Please design the floor of a wheeled tool cabinet. Datum: middle of the cabinet's lower front edge; x right, y back, z up.

It fits between side walls with inner faces at x = ±306.7, behind front corner faces at y = 0.8, and before a back panel at y = 329.2, along which the walls turn in 14 mm. All of these start at z = 4. Two castor channels stand under it from z = 0 to 44.2, with outer cheeks at x = ±305.9. Their top flanges turn inward, from x = ±273.9 to ±257.9.

The shut door's lower edge hangs at z = 47. Its lock cam, 20 mm wide, lies between y = 28.5 and 30.5. It turns about x = 0, z = 63 from the right to straight down, reaches 26 mm, and must catch in the floor.

Cases weighing 20 kg stand on it, in a damp garage. We need 20,000 a year.

The floor has to carry 200 N, close the gap under the door and catch a cam. A tray turned upside down does all three in one piece of 0.8 mm DC01 sheet, blanked, folded, spot welded and powder coated.

Its top lies at z = 45. That rests it on the 44.2 mm channels and leaves 2 mm under the door. The side flanges run down the full 45 mm, which gives long laps on the walls and reaches the channels' cheeks. The front flange is as deep and hides the channels; the rear one needs only 20 mm.

The cam's slot is 44 x 5 mm. It is centred 8 mm to the right, because the cam swings in from there. The cam reaches z = 37, so it stands 8 mm below the floor's top, with 1.5 mm of room before and behind it. Two 8 mm drain holes lie at x = ±250, 120 mm from the front. There they clear the channels' top flanges by 3.9 mm, and water falls straight to the ground. Further out they would fail: at x = ±270.2 the flanges would leave only a sliver 0.3 mm wide open below, and what got past would run into the channels.

The model, in OpenSCAD:

```openscad
// Base.

$fn = 96;

T = 0.8;
HEAVY = 2;
B = 2 * T;  // outside radius of a bend: the inside radius is one thickness
LAP = 14;
SIDES = [-1, 1];
CAB_W = 615;
CAB_D = 330;
BASE_H = 45;
DRAIN_X = 250;  // clear of the castor channels' top flanges
DOOR_T = 18;
DOOR_SHUT = 21.5;
LOCK_L = 16;
CAM_SWING = 8;
eps = 0.01;

x = CAB_W / 2 - T;
y = CAB_D - T;

// points of a quarter bend about c, from angle a to angle b
function bend(c, r, a, b) =
    let (n = $fn / 4)
    [for (i = [0:n]) let (t = a + (b - a) * i / n) c + r * [cos(t), sin(t)]];

// top with its two side flanges
module top() {
    right = [x - B, BASE_H - B];
    left = [B - x, BASE_H - B];
    translate([0, y - B, 0])
        rotate([90, 0, 0])
            linear_extrude(y - T - 2 * B)
                polygon(concat(
                    [[x, 0]],
                    bend(right, B, 0, 90),
                    bend(left, B, 90, 180),
                    [[-x, 0], [T - x, 0]],
                    bend(left, T, 180, 90),
                    bend(right, T, 90, 0),
                    [[x - T, 0]]
                ));
}

// short flange at the back
module back() {
    c = [y - B, BASE_H - B];
    rotate([90, 0, 90])
        linear_extrude(2 * (x - LAP), center = true)
            polygon(concat(
                [[y, BASE_H - 20]],
                bend(c, B, 0, 90),
                [[CAB_D / 2, BASE_H], [CAB_D / 2, BASE_H - T]],
                bend(c, T, 90, 0),
                [[y - T, BASE_H - 20]]
            ));
}

// full-height flange at the front
module front() {
    c = [T + B, BASE_H - B];
    rotate([90, 0, 90])
        linear_extrude(2 * (x - B), center = true)
            polygon(concat(
                [[CAB_D / 2, BASE_H]],
                bend(c, B, 90, 180),
                [[T, 0], [2 * T, 0]],
                bend(c, T, 180, 90),
                [[CAB_D / 2, BASE_H - T]]
            ));
}

// takes the door lock's cam
module cam_slot() {
    translate([CAM_SWING, DOOR_SHUT - DOOR_T / 2 + LOCK_L + HEAVY / 2, BASE_H - T - eps])
        linear_extrude(T + 2 * eps)
            offset(r = 1) offset(delta = -1)
                square([44, 5], center = true);
}

module drains() {
    for (s = SIDES)
        translate([s * DRAIN_X, 120, BASE_H - T - eps])
            cylinder(r = 4, h = T + 2 * eps);
}

difference() {
    union() {
        top();
        back();
        front();
    }
    cam_slot();
    drains();
}
```
